Behind the wing, a drone's fuselage tapers to a cone of 1.4 mm plastic sheet. Its upper half needs a former that keeps it round and guides the tail's servo leads. Heights are measured up from the shells' seam plane, widths from the centreline.

- Skin, outside, at the former's rear face: half-width 79.8 mm at the seam, height 85.9 mm, superellipse exponent 2.7, with the half-width drawn in by 0.035 mm per mm of height (2° draft). The cone narrows to the rear.
- Glue line to the skin: 0.16 mm.
- Seam plate: top face at 2 mm, with slots 3.2 mm along the hull and 5.2 mm across, at ±70.4 mm. The lower half's former has tabs that fill these slots from below, up to 0.1 mm under the seam plane.
- Three leads of 2 mm pass at 30 mm height, at −10, 0 and +10 mm. Their plugs, 8 × 6 mm, must pass too.
- It carries no payload, only the skin's handling loads.
- Keep it light: it sits well behind the balance point.
- Yearly need: 100.

With no payload to carry, the former is a rim rather than a full plate. It is laser-cut from 3 mm birch plywood, 14 mm wide all round. That holds the sheet's curve and gives the glue a 3 mm edge, while the open middle saves weight behind the balance point.

The outline is taken at the rear face, the smaller one, so that the square edge fits inside the taper.

The leads run far below the crown. A tongue 40 mm wide therefore hangs from the rim to 20 mm above the seam plane. Its slot, 30 × 10 mm and centred at 30 mm, takes all three leads side by side and lets an 8 × 6 mm plug through. About 5 mm of wood remains beside and below the slot.

Each foot has a 5 mm tab that enters the seam plate by 1.9 mm, which sets the former's place without a jig. The slot's 0.2 mm of play still lets it lean by about 7°, over 9 mm at the crown, so it must be held to a square while the glue sets.

The model, in CadQuery:

```python
"""Upper cone frame, drawn flat: x across the hull, y up from the seam plane, z forward from the rear face.

In HULL and FRAMES, x runs forward along the hull from the wing root's leading edge."""

import math
import cadquery as cq

BOND = 0.16  # glue line between two shells, and between a shell and what is bonded to it
PLY = 3  # the plywood's thickness
AXIS_Z = 260  # here only half the length of the cut that levels the feet
NOSE_X, TAIL_X = 390, -900
HULL = [  # x, half width, height above and below the seam plane, fullness above and below (2 is an ellipse)
    (TAIL_X, 35, 35, 35, 2, 2), (-850, 41, 48, 37, 2.3, 2.1), (-780, 47, 59, 42, 2.4, 2.2), (-650, 59, 72, 54, 2.6, 2.3),
    (-450, 80, 86, 74, 2.7, 2.4), (-250, 100, 94, 86, 2.7, 2.5), (-50, 112, 98, 88, 2.6, 2.5), (80, 113, 99, 87, 2.6, 2.5),
    (180, 105, 95, 80, 2.5, 2.4), (260, 91, 86, 69, 2.4, 2.3), (320, 72, 72, 56, 2.3, 2.2), (365, 49, 52, 42, 2.1, 2.1), (NOSE_X, 32, 32, 32, 2, 2)]
HULL_DRAFT = 2  # at the parting
SHELL = 1.4
CRUTCH = 4
FRAMES = [250, 90, -42, -195, -450, -690]
FRAME_RIM, TAB_WIDTH, TAB_IN = 14, 5, 8
LEAD_GUIDES = (30, 30, 10)  # slot in the frame for servo and motor leads: level, width, height


def hull_row(x):
    """The sizes of HULL at x, on curves that never overshoot its rows."""
    rates = [[(v - u) / (b[0] - a[0]) for u, v in zip(a, b)] for a, b in zip(HULL, HULL[1:])]
    slopes = [rates[0], *([2 * p * q / (p + q) if p * q > 0 else 0 for p, q in zip(a, b)] for a, b in zip(rates, rates[1:])), rates[-1]]
    k = min(max(sum(row[0] <= x for row in HULL) - 1, 0), len(HULL) - 2)
    step = HULL[k + 1][0] - HULL[k][0]
    t = (x - HULL[k][0]) / step
    return [(1 + 2 * t) * (1 - t) ** 2 * a + t * (1 - t) ** 2 * step * p + t * t * (3 - 2 * t) * b + t * t * (t - 1) * step * q
            for a, b, p, q in zip(HULL[k], HULL[k + 1], slopes[k], slopes[k + 1])][1:]


def hull_point(x, turn):
    """A point of the upper skin; turn runs from 0 at the left seam to 180 at the right."""
    width, height, _, full, _ = hull_row(x)
    c, s = math.cos(math.radians(turn)), math.sin(math.radians(turn))
    r = (abs(c) ** full + abs(s) ** full) ** (-1 / full)
    return cq.Vector(x, (width - math.tan(math.radians(HULL_DRAFT)) * height * r * s) * r * c, height * r * s)


def hull_normal(x, turn):
    along = hull_point(x + 1, turn) - hull_point(x - 1, turn)
    across = hull_point(x, turn + 0.1) - hull_point(x, turn - 0.1)
    return across.cross(along).normalized()


def hull_line(x, inset=0, count=16):
    """Points from seam to seam at x, so far inside the skin."""
    points = []
    for k in range(count + 1):
        normal = hull_normal(x, 180 * k / count)
        inward = cq.Vector(0, normal.y, normal.z if 0 < k < count else 0)
        points.append(hull_point(x, 180 * k / count) - inward * (inset / inward.Length ** 2))
    return points


def inside_width(x):
    return hull_line(x, SHELL + BOND)[0].y


x = FRAMES[4]
narrow = x + math.copysign(PLY / 2, x)


def flat(inset):
    """A plate that fills the hull's section, so far inside the skin."""
    points = [(p.y, abs(p.z)) for p in hull_line(narrow, inset)]
    return cq.Workplane("XY").spline(points, parameters=list(range(len(points)))).close().extrude(PLY)


level, width, height = LEAD_GUIDES
guide_low = level - height / 2 - 5
guide_height = hull_point(narrow, 90).z - level + height / 2 - 3
guide = (
    cq.Workplane("XY")
    .center(0, guide_low + guide_height / 2)
    .rect(width + 10, guide_height)
    .extrude(PLY)
    .edges("|Z")
    .fillet(4)
)
lead_slot = cq.Workplane("XY").center(0, level).slot2D(width, height).extrude(PLY)
crutch = cq.Workplane("XY").rect(2 * AXIS_Z, CRUTCH).extrude(PLY)
tab_x = inside_width(x) - TAB_IN
tabs = (
    cq.Workplane("XY")
    .pushPoints([(-tab_x, CRUTCH / 2 + 0.1), (tab_x, CRUTCH / 2 + 0.1)])
    .rect(TAB_WIDTH, CRUTCH)
    .extrude(PLY)
)

result = (
    flat(SHELL + BOND)
    .cut(flat(SHELL + FRAME_RIM))
    .union(guide)
    .cut(lead_slot)
    .cut(crutch)
    .union(tabs)
)
```
